Design the driven half of a small dry clutch in a robot's gripper. It carries the friction lining and passes torque on to a pinion.

- The lining is a ring, 25 mm outside, 16 inside, 1.5 thick, glued to this part. It runs on a hub face 28 mm across; take that face as height zero.
- A spigot on the hub, 15.8 mm across, stands 1 mm high inside the lining.
- The pinion presses down with 49 N through a shoulder 10.6 mm across at height 4 mm. Below that shoulder it has a hexagon, 8 mm across flats and 2.3 mm long, for the drive.
- The pinion's teeth are 17.4 mm across and start 3.2 mm above the shoulder.
- The clutch slips at 0.17 to 0.25 N m. Inspectors must be able to turn this part with a pin spanner to measure that.
- One per gripper, 1,000 a year.

Lining, spring load and hexagon all share one axis, so I turn the plate from 6061 bar and broach the hexagon. It is hard anodised.

A pocket 25.2 mm across and 1.3 mm deep holds the lining. The lining stands 0.2 mm out of it, so only the lining touches the hub. With the plate 3.8 mm thick, its upper face meets the pinion's shoulder at 4 mm.

Above the pocket 2.5 mm of metal remains. The hexagon goes right through it at 8.1 mm across flats, so the pinion's 2.3 mm hexagon slides in freely and ends above the hub's spigot. The plate can then settle flat on its lining while the pinion presses it.

Three 2 mm holes on a 21.5 mm circle take the pin spanner. Their countersinks guide its pins in, and lie just outside the pinion's teeth.

The part in build123d (millimetres):

```python
"""Clutch plate. z = 0 is its underside, which stands 0.2 mm above the hub's face."""

from build123d import *

EDGE = 0.3
CLUTCH_D = 28
CLUTCH_GAP = 0.2
CLUTCH_PLATE_T = 3.8
TEST_HOLES, TEST_PCD, TEST_HOLE_D, TEST_SINK_D = 3, 21.5, 2, 4  # for the pin spanner that tries the slip torque
LINING_D = 25
LINING_T = 1.5
LINING_PLAY = 0.2
PINION_HEX = 8
HEX_PLAY = 0.1
UP = (Align.CENTER, Align.CENTER, Align.MIN)

with BuildPart() as plate:
    Cylinder(CLUTCH_D / 2, CLUTCH_PLATE_T, align=UP)
    chamfer(plate.edges().filter_by(GeomType.CIRCLE), EDGE)
    Cylinder((LINING_D + LINING_PLAY) / 2, LINING_T - CLUTCH_GAP, align=UP, mode=Mode.SUBTRACT)
    with BuildSketch():
        RegularPolygon((PINION_HEX + HEX_PLAY) / 2, 6, major_radius=False)
    extrude(amount=CLUTCH_PLATE_T, mode=Mode.SUBTRACT)
    with Locations((0, 0, CLUTCH_PLATE_T)), PolarLocations(TEST_PCD / 2, TEST_HOLES):
        CounterSinkHole(TEST_HOLE_D / 2, TEST_SINK_D / 2, counter_sink_angle=90)

result = plate.part
```
